- Outward half of the cover on a robot's bent left arm. A steel tube inside takes all leaning loads.
- Datum: shoulder centre; x outward, y backward, z up, in the arm's own plane.
- The inner half meets it on x = 0 and is glued to it.
- Tube, 20 diameter: down from the shoulder at y = 9, round a 40 mm bend, then forward at z = -232.
- Shoulder: a glued-in disc with a spherical rim of 49.1 radius.
- Forearm: glued to a rib on the tube at y = -77.
- Wrist: the hand's oval spigot, about 50 wide and 48 high, centred at z = -221. It fills the cover from y = -128 to -144, and a 2.9 mm tapping screw enters it from outside at y = -138.
- It should look like a sleeved human arm with a bent elbow.
- Painted, wiped with disinfectant. 100 a year.

Since the tube bears the loads, this is only a skin: 2.5 mm ABS, vacuum formed, drilled and painted.

Splitting the arm along its own plane puts the parting at the widest outline. The half is then an open dish about 52 deep, which comes off its tool without undercuts although the elbow bends.

The shoulder is a ball of 52 outer radius. Less the wall, that leaves 0.4 mm of glue round the disc. From there the sleeve narrows, swells to about 51 half width above the elbow, and tapers to 28 at the wrist, where it ends square at y = -144. The spigot has about 0.3 mm of room.

The edge stops 0.08 short of the middle plane, to leave space for glue against the inner half.

One 3.4 hole at the wrist passes the tapping screw, which pins the hand besides its glue.

The model, in CadQuery:

```python
"""Left arm outer."""

import math
import cadquery as cq

X = cq.Vector(1, 0, 0)
CLEAR = {3: 3.4, 4: 4.5, 5: 5.5, 6: 6.6, 8: 9}  # ISO 273 clearance holes
BOND = 0.1  # glue line
SHOULDER_AT = (232, 16, 1252)
SHOULDER_R = 52
ARM_WALL = 2.5
ARM = ((-48, 1226, 48, 1226, 47), (-41, 1198, 41, 1198, 40), (-43, 1172, 43, 1172, 44), (-48, 1140, 47, 1143, 49),
       (-52, 1092, 48, 1112, 51), (-47, 1040, 51, 1092, 45), (-22, 1003, 58, 1081, 44), (22, 993, 68, 1075, 43),
       (70, 995, 84, 1071, 40), (108, 998, 108, 1067, 37), (124, 1003, 124, 1060, 30), (137, 1004, 137, 1058, 28), (150, 1004, 150, 1058, 28))
WRIST = 144
WRIST_Z = 1031


def fair(rows):
    """A natural cubic spline through the rows, as a function of 0 to 1."""
    steps = [math.dist(a[:4], b[:4]) for a, b in zip(rows, rows[1:])]
    knots = [sum(steps[:k]) for k in range(len(rows))]
    rates = [[(v - u) / h for u, v in zip(a, b)] for a, b, h in zip(rows, rows[1:], steps)]
    slopes = [rates[0], *rates]
    for _ in range(40):
        inner = [[(h * (3 * p - a) + g * (3 * q - b)) / (2 * (g + h)) for p, q, a, b in zip(rates[k], rates[k + 1], slopes[k], slopes[k + 2])]
                 for k, (g, h) in enumerate(zip(steps, steps[1:]))]
        slopes = [[(3 * p - b) / 2 for p, b in zip(rates[0], slopes[1])], *inner, [(3 * p - a) / 2 for p, a in zip(rates[-1], slopes[-2])]]

    def row(v):
        at = v * knots[-1]
        k = min(max(sum(knot <= at for knot in knots) - 1, 0), len(steps) - 1)
        t, h = (at - knots[k]) / steps[k], steps[k]
        return [(1 + 2 * t) * (1 - t) ** 2 * a + t * (1 - t) ** 2 * h * p + t * t * (3 - 2 * t) * b + t * t * (t - 1) * h * q
                for a, b, p, q in zip(rows[k], rows[k + 1], slopes[k], slopes[k + 1])]
    return row


def normal(skin, u, v, e=1e-4):
    return (skin(u + e, v) - skin(u - e, v)).cross(skin(u, v + e) - skin(u, v - e)).normalized()


def hull(skin, stations, count, wall, pull):
    """A loft through half sections that lie wall inside skin(u, v), and run on a little past their parting."""
    wires = []
    us = [k / count for k in range(count + 1)]
    for v in stations:
        points = [skin(u, v) - normal(skin, u, v) * wall for u in us]
        points += [points[k] + (normal(skin, us[k], v) * 0.05 - pull) * (4 + wall) for k in (-1, 0)]
        if v in (stations[0], stations[-1]):  # the two ends are flat
            square = (skin(0.3, v) - skin(0, v)).cross(skin(0.6, v) - skin(0, v)).normalized()
            level = sum(p.dot(square) for p in points) / len(points)
            points = [p + square * (level - p.dot(square)) for p in points]
        curve = cq.Edge.makeSpline(points[:len(us)], parameters=list(range(count + 1)))
        corners = [*points[count:], points[0]]
        wires.append(cq.Wire.assembleEdges([curve, *(cq.Edge.makeLine(a, b) for a, b in zip(corners, corners[1:]))]))
    return cq.Solid.makeLoft(wires)


top = SHOULDER_AT[2]
cap = tuple((-r, top + h, r, top + h, r) for a in (4, 22, 45, 68, 90)
            for r, h in [(SHOULDER_R * math.sin(math.radians(a)), SHOULDER_R * math.cos(math.radians(a)))])
arm_row = fair(cap + ARM)


def arm_skin(u, v):
    back, back_z, front, front_z, half = arm_row(v)
    f = (1 - math.cos(math.pi * u)) / 2
    return cq.Vector(half * math.sin(math.pi * u), -(back + (front - back) * f), back_z + (front_z - back_z) * f - top)


def arm_hull(wall):
    return cq.Workplane(obj=hull(arm_skin, [k / 39 for k in range(40)], 10, wall, X))


WRIST_SCREW = (0, 6 - WRIST, WRIST_Z - SHOULDER_AT[2])

# Half an arm about its shoulder's centre, with the parting on x = 0.
keep = cq.Workplane(origin=(0.8 * BOND, -WRIST, -300)).box(100 - 0.8 * BOND, 100 + WRIST, 400, centered=False)
screw = cq.Workplane("YZ", origin=WRIST_SCREW).circle(CLEAR[3] / 2).extrude(60)

result = arm_hull(0).intersect(keep).cut(arm_hull(ARM_WALL)).cut(screw)
```
